Pipes of 30 to 100 mm diameter turn slowly on two ball units at the top of a welding support, and this part carries the balls. Each unit has a 30 mm ball centred 22 mm above a 45 mm round seat, an M12 stud 15 mm long, and a rating of 2.5 kN; the pipe presses down with 1,500 N. The part stands on a plate 70 mm wide and is held by M8 screws from below, 85 mm to each side of the middle. The plate's own screws, in 15 mm counterbores 118 mm to each side, must stay reachable from above. An air lift raises it all, so weight counts. Output is 40 a year.

The balls must stand close enough to catch a 30 mm pipe, and should face the load. Both seats lean inward by 20 degrees, 33 mm from the middle, which puts the ball centres 25.5 mm out. A 100 mm pipe then presses within about 3 degrees of the unit's axis. A 30 mm pipe is the worst case: 1,500 / (2 x 0.53) = 1.4 kN on each ball, 38 degrees off the unit's axis, which is to be tested.

The block is 220 mm long, so it ends just short of the counterbores at 110.5 mm. It is 63 mm high and 55 mm thick, room for the 45 mm seats.

It is milled from aluminium 6061-T6 lying on its side, so one pass shapes the whole vee, with a 12 mm radius at its root. It weighs about 1.4 kg; steel would weigh 4 kg. M12 threads 19 mm deep take the studs.

The model, in build123d:

```python
"""Vee block. Drawn lying on its side: x across the pipe, y up."""

from math import cos, radians, sin, tan
from build123d import *

PITCH = {3: 0.5, 4: 0.7, 5: 0.8, 6: 1, 8: 1.25, 10: 1.5, 12: 1.75, 16: 2}
UP = (0, 0, 1)
LEFT = (-1, 0, 0)
RIGHT = (1, 0, 0)
FRONT = (0, -1, 0)
BACK = (0, 1, 0)


def polar(radius, angle):
    return radius * cos(radians(angle)), radius * sin(radians(angle))


def row_of(pitch, count, x=0, y=0):
    return [(x + (k - (count - 1) / 2) * pitch, y) for k in range(count)]


VEE_L, VEE_T, VEE_H, VEE_ANGLE, BALL_Y = 220, 55, 63, 20, 33
VEE_SCREW_Y = 85
VEE_FLANKS = [Plane((s * BALL_Y, VEE_H - (VEE_L / 2 - BALL_Y) * tan(radians(VEE_ANGLE)), 0), UP, (*polar(1, 90 + s * VEE_ANGLE), 0)) for s in (-1, 1)]


def face(x, y, z, out=UP, along=None):
    """A work plane that looks along out."""
    return Plane((x, y, z), along or (BACK if out in (LEFT, RIGHT) else RIGHT), out)


def level(z, out=UP):
    return face(0, 0, z, out)


def boss(d, z0, z1, points=((0, 0),), plane=Plane.XY, mode=Mode.ADD):
    with Locations(plane.offset(z0)), Locations(*points):
        Cylinder(d / 2, z1 - z0, align=(Align.CENTER, Align.CENTER, Align.MIN), mode=mode)


def holes(plane, points, d, depth):
    boss(d, -depth, 0, points, plane, Mode.SUBTRACT)


def tapped(plane, points, m, depth):
    """Blind threads, with the core drilled two pitches deeper."""
    core, drilled = m - PITCH[m], depth + 2 * PITCH[m]
    holes(plane, points, m, depth)
    holes(plane, points, core, drilled)
    with Locations(plane.offset(-drilled)), Locations(*points):
        Cone(0, core / 2, 0.3 * core, align=(Align.CENTER, Align.CENTER, Align.MAX), mode=Mode.SUBTRACT)


half = VEE_L / 2
with BuildPart() as vee:
    with BuildSketch(level(-VEE_T / 2)) as side:
        Polygon((-half, 0), (half, 0), (half, VEE_H), (0, VEE_H - half * tan(radians(VEE_ANGLE))), (-half, VEE_H), align=None)
        fillet([v for v in side.vertices() if abs(v.X) < 1], 12)
    extrude(amount=VEE_T)
    tapped(face(0, 0, 0, FRONT), row_of(2 * VEE_SCREW_Y, 2), 8, 14)
    for flank in VEE_FLANKS:
        tapped(flank, [(0, 0)], 12, 19)

result = vee.part
```
